This piece closes a drone's slide-in lithium pack and forms the drone's tail. Datum: x from the centreline, y aft, z up.

- Tray: outside x ±17.7 from y −23 to 56.6, where it is open and the lid must close it; walls 1 mm, rim at z 58.7. Its floor runs on, narrowed to x ±16.6, to y 58.15, and a hood over the latch, 15.3 mm wide and up to z 45.1, to y 57.95. Four lugs, 5 mm long, rise to z 59.7 inside the outer faces at y −10 and 30.
- Cells: top at z 57.6; leave 1 mm to swell.
- Bay roof: z 60.
- Socket: 12 × 5 mm, centred at y 52.7, rises through the lid.
- Body: above z 54 its side walls end at y 50, with a rounded upper corner; fill that opening flush, x ±22.4 at y 58, below the roof's edge at z 63.5. Below z 54 the walls stand at x ±21. The belly cover ends at z 40.4.
- Latch: a tongue 11 mm wide, z 40.6 to 42, reaching y 62.5. A finger lifts its end to z 44; guard it from knocks.

A hand draws the pack with up to 15 N. Nothing beyond y 65. 50,000 a year.

It encloses lithium cells, so it is moulded in flame-retardant PC-ABS V0. A 1 mm plate from z 58.7 to 59.7 leaves the cells 1.1 mm and clears the bay roof by 0.3 mm.

A lip 0.9 mm deep enters the tray and gives the bond a second face. The pull does not rest on glue alone: four notches, 5.2 mm long, take the tray's lugs. At 15 N the lugs bear 15 / (4 × 0.96 × 1) = 4 MPa.

The tail is a hollow shell that widens above z 54 to fill the body's opening, with its corner rounded to suit. Below, a narrower skirt fits between the walls.

Round the latch stands a grip that ends at y 63, half a millimetre behind the tongue, so a knock meets the grip first. Its ribbed top takes the thumb while a finger lifts the tongue from below. One pinch thus frees and draws the pack. The way inside is over 12 mm wide and open to z 44.2.

The part in CadQuery (millimetres):

```python
"""Battery lid."""

from math import atan2, cos, radians, tan
import cadquery as cq

WALL = 1.0
DRAFT = 0.7
RIM = 63.5
TRUNK = 23.3
TRUNK_TAIL = 22.4
TAIL = 58
DOOR_Y, DOOR_Z, DOOR_TOP, DOOR_CORNER = 50, 54, 62.3, 2.4
FLOOR = 40.5
BAY = 18
CARRIER = 60
PACK_WALL, PACK_X, PACK_Y, PACK_Z = 1.0, BAY - 0.3, -23, (FLOOR + 0.1, CARRIER - 0.3)
LATCH_W = 11
LATCH_WAY = 3.6
GRIP_END, GRIP_RIBS, LID_LIP = 63, (60.9, 62.3), (0.95, 0.9)  # width and depth of the lip by which the lid is bonded into the tray
PLUG_Y = 50
PACK_LUGS = (-10, 30)


def slope(angle):
    return tan(radians(angle))


def both(half):
    """A whole outline from its +x half, which runs from nose to tail."""
    return [*half, *((-p[0], *p[1:]) for p in reversed(half))]


def oblong(w, h, r=0.0, at=(0, 0)):
    return [(at[0] + i * w / 2, at[1] + j * h / 2, r) for i, j in ((1, -1), (1, 1), (-1, 1), (-1, -1))]


def outline(points, inset=0.0, z=0.0):
    """A closed wire through the anticlockwise corners (x, y) or (x, y, radius) of a convex shape, moved inward by inset."""
    corners = []
    for before, p, after in zip([points[-1], *points], points, [*points[1:], points[0]]):
        here = cq.Vector(p[0], p[1], z)
        a = (here - cq.Vector(before[0], before[1], z)).normalized()
        b = (cq.Vector(after[0], after[1], z) - here).normalized()
        turn = atan2(a.cross(b).z, a.dot(b))
        inward = cq.Vector(-a.y - b.y, a.x + b.x, 0).normalized()
        here = here + inward * (inset / cos(turn / 2))
        if len(p) < 3 or not p[2]:
            corners.append([here])
            continue
        r = max(p[2] - inset, 0.2)
        run = r * tan(turn / 2)
        corners.append([here - a * run, here + inward * (r * (1 / cos(turn / 2) - 1)), here + b * run])
    edges = []
    for corner, following in zip(corners, [*corners[1:], corners[0]]):
        if len(corner) == 3:
            edges.append(cq.Edge.makeThreePointArc(*corner))
        edges.append(cq.Edge.makeLine(corner[-1], following[0]))
    return cq.Wire.assembleEdges(edges)


def stack(levels):
    """A solid with straight flanks through levels of (height, corners, inset)."""
    return cq.Workplane(obj=cq.Solid.makeLoft([outline(points, inset, z) for z, points, inset in levels], True))


def slab(points, wide, narrow, draft=DRAFT, inset=0.0):
    """An outline drawn from its wide end to its narrow end, with draft."""
    return stack([(wide, points, inset), (narrow, points, inset + abs(narrow - wide) * slope(draft))])


def door_plan(tail):
    return both([(TRUNK - 0.55, DOOR_Y + 0.2), (TRUNK_TAIL, tail, 4)])


def skirt(x, front, back):
    return both([(x, front), (x, back)])


def grip(front):
    return oblong(LATCH_W + 4, GRIP_END - front, 0.6, (0, (GRIP_END + front) / 2))


def lip(end, more, draft):
    z1 = PACK_Z[1]
    return slab(both([(PACK_X, PACK_Y, 2), (PACK_X, end)]), z1 - 0.5, z1 - WALL - LID_LIP[1], draft, PACK_WALL + 0.02 + more)


def make_battery_lid():
    """The pack's lid, whose rear end is the drone's tail."""
    z0, z1 = PACK_Z
    corner = (
        cq.Workplane("YZ")
        .moveTo(DOOR_Y - 1, DOOR_Z + 1)
        .lineTo(DOOR_Y + 0.2, DOOR_Z + 1)
        .lineTo(DOOR_Y + 0.2, DOOR_TOP - DOOR_CORNER)
        .radiusArc((DOOR_Y + DOOR_CORNER, DOOR_TOP - 0.2), DOOR_CORNER - 0.2)
        .lineTo(DOOR_Y + DOOR_CORNER + 0.5, DOOR_TOP - 0.2)
        .lineTo(DOOR_Y + DOOR_CORNER + 0.5, RIM)
        .lineTo(DOOR_Y - 1, RIM)
        .close()
        .extrude(30, both=True)
    )
    lid = (
        stack([(DOOR_Z + 0.2, door_plan(TAIL + 0.6), -0.05), (RIM - 0.2, door_plan(TAIL), 0.05)])
        .cut(corner)
        .cut(slab(both([(TRUNK - 0.55, 40), (TRUNK_TAIL, TAIL, 4)]), RIM, z1, inset=WALL + 0.05))
        .cut(slab(both([(TRUNK - 0.55, 40), (TRUNK_TAIL, TAIL + 0.3, 4)]), DOOR_Z, z1 - WALL, inset=WALL))
        .union(slab(both([(PACK_X, PACK_Y, 2), (PACK_X, DOOR_Y + 1)]), z1 - WALL, z1, 1))
        .union(stack([(z0 + 0.1, skirt(20.65, 56.9, TAIL + 1.35), 0), (DOOR_Z + 0.2, skirt(20.8, 56.74, TAIL + 0.65), 0)]))
        .union(stack([(DOOR_Z + 0.2, skirt(20.8, 56.74, 57.5), 0), (z1 - WALL, skirt(20.8, 56.69, 57.4), 0)]))
        .cut(stack([
            (z0, skirt(PACK_X - 1, 54, TAIL + 0.3), 0),
            (DOOR_Z + 0.2, skirt(PACK_X - 1.2, 54, TAIL - 0.5), 0),
            (z1 - WALL, skirt(PACK_X - 1.3, 54, TAIL - 0.8), 0),
        ]))
    )

    # a ribbed grip guards the latch: thumb on it and finger under the tongue, one pinch frees and draws the pack
    lid = (
        lid
        .union(slab(grip(TAIL + 0.5), z0 + 0.1, z0 + LATCH_WAY + WALL, 1))
        .union(slab(grip(TAIL + 1.8), z0 + 0.1, z0 - 1.2, 1))
    )
    for y in GRIP_RIBS:
        lid = lid.union(slab(oblong(LATCH_W + 1, 0.8, 0.3, (0, y)), z0 + LATCH_WAY + 0.9, z0 + LATCH_WAY + WALL + 0.5, 15))

    # way for the latch, the socket's hole, notches for the lugs, and the lip
    top = cq.Workplane("XY", origin=(0, 0, z1 - WALL - 0.1))
    socket = top.center(0, PLUG_Y + 2.7).rect(12.1, 5.1).extrude(WALL + 0.2)
    notches = top.pushPoints([(x, y) for x in (-PACK_X, PACK_X) for y in PACK_LUGS]).rect(2.1, 5.2).extrude(WALL + 0.2)
    return (
        lid
        .cut(slab(oblong(LATCH_W + 1.8, 14, 0, (0, TAIL)), z0 - 2, z0 + LATCH_WAY, 2))
        .cut(socket)
        .cut(notches)
        .union(lip(TAIL - 1.5, 0, 1).cut(lip(TAIL + 3, LID_LIP[0], -1)))
    )


result = make_battery_lid()
```
